A planet carrier turns in two preloaded bearings, and this part pulls the rear one tight. It must also stop three 12 mm planet pins, on a 19.57 radius, from creeping out.

Take the rear face of the bearing's inner ring as datum. The ring has a 55 bore and a face out to 60.8. The carrier ends 1.61 in front of the datum, and a shim, nominally 0.61, lies on it over the pins. The carrier has six M4 threads, 9.5 deep, on a 44 circle. A shaft boss of 20 diameter turns at another speed on the centreline, reaching 0.5 in front of the datum. Behind the datum 6 mm is free.

The bearing pushes back with up to 2,400 N. The part runs in grease at up to 860 rpm. We need 3,000 a year.

The part is a stepped disc in C45, turned, drilled and blackened. At 2,400 / 6 = 400 N a screw, plain medium-carbon steel is enough.

A 54.95 pilot, 1 high, enters the ring's bore and clamps the shim against the carrier. The 60 flange behind it bears on the inner ring. The shim's thickness alone therefore sets how far the ring is pushed, and the screws can be fully tightened. The pilot also backs the shim over all three pins.

The bore is 22, which leaves 1 all round the turning boss. The flange is 3 thick, so the plate is 4 at the screws. Countersunk M4 heads lie flush in it, with 1.8 of plain hole left below the cone. No screw head then stands into the space behind.

CAD program (FreeCAD, mm):

```python
"""End plate."""

import math
import FreeCAD as App
import Part
from FreeCAD import Vector

EDGE = 0.3
SLIP = 0.05
REAR_BEARING = (55, 72, 9, 4.5, 26)  # angular contact 71811, at 40 degrees: bore, outside, width, ball, number of balls
THROAT_D = 22
PLATE_D, PLATE_T, PLATE_PILOT = 60, 4, 1  # the end plate preloads the main bearings and keeps the planet pins in
PLATE_PCD = 44
PLATE_THREAD = 4
SUNK_HEADS = {3: (6.72, 2), 4: (8.96, 2.5)}  # countersunk screws to ISO 10642: head diameter, key
CLEARANCE = {3: 3.4, 4: 4.5}


def around(pcd, count, start=0):
    """Centres on a bolt circle."""
    angles = [math.radians(start + 360 * k / count) for k in range(count)]
    return [(pcd / 2 * math.cos(a), pcd / 2 * math.sin(a)) for a in angles]


PLATE_SCREWS = around(PLATE_PCD, 6, 30)


def chamfered(corners):
    """The points of a closed outline in the XZ plane; a corner is (diameter, z) or (diameter, z, chamfer)."""
    points = [Vector(d / 2, 0, z) for d, z, *_ in corners]
    result = []
    for k, (here, corner) in enumerate(zip(points, corners)):
        if corner[2:]:
            for n in (k - 1, k + 1):
                result.append(here + (points[n % len(points)] - here).normalize() * corner[2])
        else:
            result.append(here)
    return result


def half_section(outside, inside):
    """The face that a turned piece is revolved from; outside and inside both run from top to bottom."""
    points = chamfered(outside + inside[::-1])
    return Part.Face(Part.makePolygon(points + points[:1]))


END_PLATE = (PLATE_D, PLATE_T - PLATE_PILOT, REAR_BEARING[0] - SLIP, PLATE_PILOT, THROAT_D)


def plate_outline(d, thickness, pilot_d, pilot_l, bore):
    outside = [(pilot_d, pilot_l, EDGE), (pilot_d, 0), (d, 0, EDGE), (d, -thickness, EDGE)]
    return outside, [(bore, pilot_l, EDGE), (bore, -thickness, EDGE)]


size = END_PLATE
screws = PLATE_SCREWS
thread = PLATE_THREAD

part = half_section(*plate_outline(*size)).revolve(Vector(0, 0, 0), Vector(0, 0, 1), 360)

bottom = -size[1]
head_r = SUNK_HEADS[thread][0] / 2
for x, y in screws:
    hole = Part.makeCylinder(CLEARANCE[thread] / 2, PLATE_T + 2, Vector(x, y, bottom - 1))
    sink = Part.makeCone(head_r, 0, head_r, Vector(x, y, bottom))  # 90 degrees
    part = part.cut(hole).cut(sink)

result = part
Part.show(result)
```
